A patrol car's plastic shell is screwed down to its frame at eight points. This part is the front right one: it joins the inside of the right side panel to a frame tube.

Datum: the screw's axis at the tube's top face.
- The tube runs crosswise, is 30 mm wide and ends 18 mm outboard of the axis.
- An M6 screw comes up through it and stands 9 mm out of its top.
- The panel's inner face, supplied as data, lies about 30 mm outboard at the upper rear and 45 mm at the lower front. It may be used up to 60 mm above the tube and 40 mm forward.
- The shell comes off for service, so the thread must last.
- Load: 40 N in any direction.
- Wet, outdoors. We need 50 a year.

One face must match a curved panel and another must sit flat on a tube. Printing in PA12 gives both without a tool.

The section is an L. A foot 18 mm thick lies on the tube, with a hole 8 mm across and 13 deep for a metal M6 insert, so the thread survives repeated servicing. A stock M6 insert that is set hot needs a hole about 8 mm across. One of 7 mm would be 1 mm too small, and the extra plastic that the insert melts could well up on the face that must sit flat. The 8 mm hole leaves 5 mm of plastic to the foot's nearest edge. The upright leg follows the panel's inner face, less 0.2 mm for adhesive, over a patch 45 mm long and 56 high. The leg tapers toward the top, which saves material.

The bond patch is about 2,500 mm², so 40 N spread evenly gives less than 0.02 MPa. But the load acts at the screw, up to 45 mm inboard of the patch, and so bends the bond too: 40 × 45 / (56 × 45² / 6) is about 0.1 MPa at the edge, and a slanting load brings a corner to just under 0.2 MPa. A structural acrylic holds several MPa. The patch is this large to spread the load on thin sheet, not because the adhesive needs it.

The part in CadQuery (millimetres):

```python
"""Front mount right, drawn where it sits in the car: +X is forward, +Y left, the floor is z = 0.
The brief's datum lies at (135, -272, 230)."""

import cadquery as cq

WATERLINES = [
    (60, -604, (-598, 200), (-592, 340), (-520, 354), (-250, 354), (130, 354), (170, 334), (190, 338), (205, 344), (240, 350), (440, 350), (655, 342), (655, 200), 664),
    (120, -604, (-598, 200), (-592, 340), (-520, 354), (-250, 354), (50, 354), (100, 318), (150, 326), (185, 338), (235, 350), (440, 350), (668, 346), (668, 200), 676),
    (180, -606, (-600, 200), (-594, 340), (-520, 354), (-270, 355), (-20, 355), (25, 306), (110, 314), (178, 332), (232, 350), (440, 350), (672, 346), (672, 200), 680),
    (240, -604, (-598, 200), (-592, 338), (-520, 354), (-300, 356), (-80, 356), (-35, 297), (80, 304), (182, 320), (240, 350), (440, 350), (660, 346), (668, 200), 678),
    (264, -568, (-563, 190), (-560, 318), (-505, 354), (-310, 356), (-102, 356), (-55, 293), (70, 300), (188, 315), (250, 350), (440, 350), (645, 346), (664, 200), 676),
    (320, -570, (-565, 180), (-552, 290), (-485, 350), (-330, 356), (-158, 356), (-105, 284), (50, 294), (200, 303), (285, 348), (440, 350), (595, 343), (645, 190), 672),
    (376, -567, (-562, 170), (-544, 272), (-472, 340), (-355, 354), (-220, 354), (-155, 276), (30, 287), (225, 292), (335, 342), (440, 348), (535, 336), (630, 170), 670),
    (404, -564, (-558, 165), (-538, 264), (-468, 330), (-370, 348), (-255, 348), (-185, 271), (20, 284), (230, 284), (345, 268), (440, 256), (530, 226), (626, 128), 668),
    (448, -560, (-552, 158), (-526, 254), (-464, 314), (-390, 334), (-305, 330), (-225, 266), (10, 278), (228, 276), (345, 260), (445, 242), (536, 205), (626, 118), 666),
    (482, -552, (-540, 140), (-504, 222), (-448, 258), (-385, 270), (-318, 270), (-235, 260), (0, 272), (220, 270), (340, 256), (445, 238), (548, 204), (632, 120), 666),
    (540, -524, (-515, 85), (-466, 158), (-418, 198), (-365, 224), (-300, 239), (-215, 250), (-10, 260), (200, 256), (325, 246), (440, 230), (552, 198), (626, 115), 656),
    (610, -514, (-505, 68), (-458, 136), (-406, 182), (-352, 210), (-288, 227), (-205, 238), (-20, 246), (170, 242), (290, 232), (398, 218), (508, 190), (576, 112), 596),
    (680, -468, (-459, 63), (-421, 124), (-376, 168), (-328, 197), (-270, 213), (-193, 224), (-35, 230), (118, 226), (215, 218), (305, 207), (410, 186), (462, 112), 476),
    (738, -400, (-393, 60), (-364, 118), (-328, 160), (-286, 186), (-240, 201), (-175, 210), (-45, 214), (65, 211), (135, 206), (200, 199), (278, 184), (326, 112), 340),
    (778, -305, (-300, 55), (-282, 108), (-256, 148), (-226, 174), (-195, 190), (-150, 198), (-55, 200), (15, 198), (55, 196), (92, 191), (138, 178), (175, 108), 186),
    (795, -225, (-222, 45), (-212, 90), (-196, 125), (-178, 150), (-155, 165), (-122, 172), (-60, 174), (-18, 173), (5, 171), (25, 165), (48, 148), (70, 90), 76),
    (795, -140, (-139, 22), (-135, 44), (-129, 62), (-120, 75), (-108, 84), (-90, 88), (-58, 88), (-35, 88), (-22, 86), (-10, 81), (0, 70), (9, 40), 11),
]
WALL, BOND = 4.2, 0.2  # formed sheet as it thins; the acrylic bond line
INNER = -WALL - BOND
RAIL_Z = 230
CROSS_X = (-185, 135)
MOUNT_Y = 272


def fair(t):
    """Weights of four neighbouring points of a waterline at t, and their slopes."""
    weights = ((1 - t) ** 3, 3 * t**3 - 6 * t * t + 4, -3 * t**3 + 3 * t * t + 3 * t + 1, t**3)
    slopes = (-3 * (1 - t) ** 2, 9 * t * t - 12 * t, -9 * t * t + 6 * t + 3, 3 * t * t)
    return [w / 6 for w in weights], [s / 6 for s in slopes]


def skin_sections():
    """Three sections for each waterline: the skin's points round the body, each with its outward normal."""
    net = []
    for z, tail, *side, nose in WATERLINES:
        half = [(tail, 0, z), *((x, y, z) for x, y in side), (nose, 0, z)]
        net.append(half + [(x, -y, z) for x, y, z in half[-2:0:-1]])
    past = lambda end, before: [tuple(2 * p - q for p, q in zip(a, b)) for a, b in zip(end, before)]
    net = [past(net[0], net[1]), *net, past(net[-1], net[-2])]
    count, spans = len(net[0]), len(WATERLINES) - 1

    def point(u, v):
        i, j = int(u), min(int(v), spans - 1)
        (wu, su), (wv, sv) = fair(u - i), fair(v - j)
        mix = lambda f, g: cq.Vector(*(sum(f[a] * g[b] * net[j + b][(i + a - 1) % count][k] for a in range(4) for b in range(4)) for k in range(3)))
        return mix(wu, wv), mix(wu, sv).cross(mix(su, wv)).normalized()

    return [[point(i / 3, j / 3) for i in range(3 * count)] for j in range(3 * spans + 1)]


def skin(out=0.0):
    """The whole body as one solid, grown by out."""
    rows = [[p + n * out for p, n in row] for row in skin_sections()]
    rows[0] = [cq.Vector(p.x, p.y, WATERLINES[0][0] - out) for p in rows[0]]
    wires = [
        cq.Wire.assembleEdges([cq.Edge.makeSpline(row, periodic=True, parameters=list(range(len(row) + 1)))])
        for row in rows
    ]
    return cq.Workplane(obj=cq.Solid.makeLoft(wires))


def body_mount(x):
    """Bonded into the side panel."""
    relief = (
        cq.Workplane("YZ", origin=(x - 10, 0, 0))
        .polyline([
            (MOUNT_Y - 13, RAIL_Z + 18),
            (MOUNT_Y - 13, RAIL_Z + 57),
            (MOUNT_Y + 14, RAIL_Z + 57),
            (MOUNT_Y + 8, RAIL_Z + 18),
        ])
        .close()
        .extrude(50)
    )
    bore = cq.Workplane("XY", origin=(x, MOUNT_Y, RAIL_Z)).circle(8 / 2).extrude(13)
    return (
        cq.Workplane("XY")
        .box(45, 360 - (MOUNT_Y - 12), 56, centered=False)
        .translate((x - 9, MOUNT_Y - 12, RAIL_Z))
        .intersect(skin(INNER))
        .cut(relief)
        .cut(bore)  # for an M6 insert that is set hot
    )


result = body_mount(CROSS_X[1]).mirror("XZ")
```
